Where the robot's cable trunk leaves the control cabinet, something has to hold it, so that the twist of the turning base never reaches the gland.

Take the gland's centre on the cabinet's outer wall as zero.
- The trunk is 35 mm thick and comes straight out. Tie it at gland height, about 100 mm from the wall. Beyond that it curves upward into the base's bore.
- The wall has two M5 nuts, 135 mm above zero and 15 either side.
- The gland is up to 66 mm across its corners and stands out 32 mm.
- Two small glands, 17.5 across, sit at 42 to one side and 70 up, and at 31 to the same side and 170 up.

The trunk twists up to 180° each way, all day, in dust. The plant's fitters must be able to free the trunk with side cutters. We build 500 a year.

One strip of 3 mm DC01, laser-cut, bent three times and powder-coated, does this without a weld.

It starts flat on the wall under the two M5 screws, slopes down over the gland, and ends in a level tongue 50 mm long, centred 100 mm out. The tongue's underside is 18 mm above the gland's centre, so a 35 mm trunk lies against it and still leaves the gland straight.

Two slots of 10 × 4 take a cable tie. They are 46 mm apart, which lets the tie pass round the trunk without pinching it, and a fitter cuts only the tie. Past the tongue the end turns up at 45°, since the trunk curves upward there and would chafe on a straight edge.

The strip is 64 mm wide. That leaves 7 mm of metal outside each slot and just clears the small gland at its side.

The part in OpenSCAD (millimetres):

```openscad
// Harness stay. x points out from the wall and z up; the gland's centre on the wall lies at (-170, 0, 80).

$fn = 96;
eps = 0.01;

CLEAR = 5.5;  // for M5
BRACKET_T = 3;
WIDTH = 64;

OUTER_WALL = -170;
HARNESS_HOLE = [0, 80];
STAY_SCREWS = [[-15, 215], [15, 215]];
STAY_TIE = [-70, 0, HARNESS_HOLE[1] + 18];
TIE_SPAN = 46;

x = STAY_TIE[0];
z = STAY_TIE[2];

function unit(v) = v / norm(v);
function left(a, b) = let (d = unit(b - a)) [-d[1], d[0]];
function turn(v, angle) = [
    v[0] * cos(angle) - v[1] * sin(angle),
    v[0] * sin(angle) + v[1] * cos(angle)
];

// The arc of radius r that rounds the corner p between a and b.
function arc(a, p, b, r, steps = 24) =
    let (
        u = unit(a - p),
        v = unit(b - p),
        half = acos(u * v) / 2,
        centre = p + unit(u + v) * r / sin(half),
        start = p + u * r / tan(half) - centre,
        sweep = sign(cross(p - a, b - p)) * (180 - 2 * half)
    )
    [for (i = [0:steps]) centre + turn(start, sweep * i / steps)];

// A line through corners, rounded at all but its ends.
function path(corners, r) =
    let (last = len(corners) - 1)
    [
        corners[0],
        for (k = [1:last - 1]) each arc(corners[k - 1], corners[k], corners[k + 1], r),
        corners[last]
    ];

// The section of a sheet of thickness t that lies to the left of these corners,
// which all turn left; inside radius t.
module bent(corners, t) {
    last = len(corners) - 1;
    lefts = [for (k = [0:last - 1]) left(corners[k], corners[k + 1])];
    inner = [
        for (k = [0:last])
            let (a = lefts[max(k - 1, 0)], b = lefts[min(k, last - 1)])
            corners[k] + (a + b) * t / (1 + a * b)
    ];
    near = path(corners, 2 * t);
    far = path(inner, t);
    polygon(concat(near, [for (k = [len(far) - 1:-1:0]) far[k]]));
}

module oblong(length, width, r) {
    offset(r = r) square([length - 2 * r, width - 2 * r], center = true);
}

// Two slots for a cable tie; the cable lies under the sheet, along x.
module tie_slots(span) {
    for (y = [-span / 2, span / 2])
        translate([0, y, -1])
            linear_extrude(BRACKET_T + 2) oblong(10, 4, 1.5);
}

difference() {
    rotate([90, 0, 0])
        linear_extrude(WIDTH, center = true)
            bent([
                [OUTER_WALL, 230],
                [OUTER_WALL, 190],
                [x - 25, z],
                [x + 25, z],
                [x + 42, z + 17]
            ], BRACKET_T);

    translate(STAY_TIE) tie_slots(TIE_SPAN);

    for (at = STAY_SCREWS)
        translate([OUTER_WALL - eps, at[0], at[1]])
            rotate([0, 90, 0])
                cylinder(d = CLEAR, h = BRACKET_T + 2 * eps);
}
```
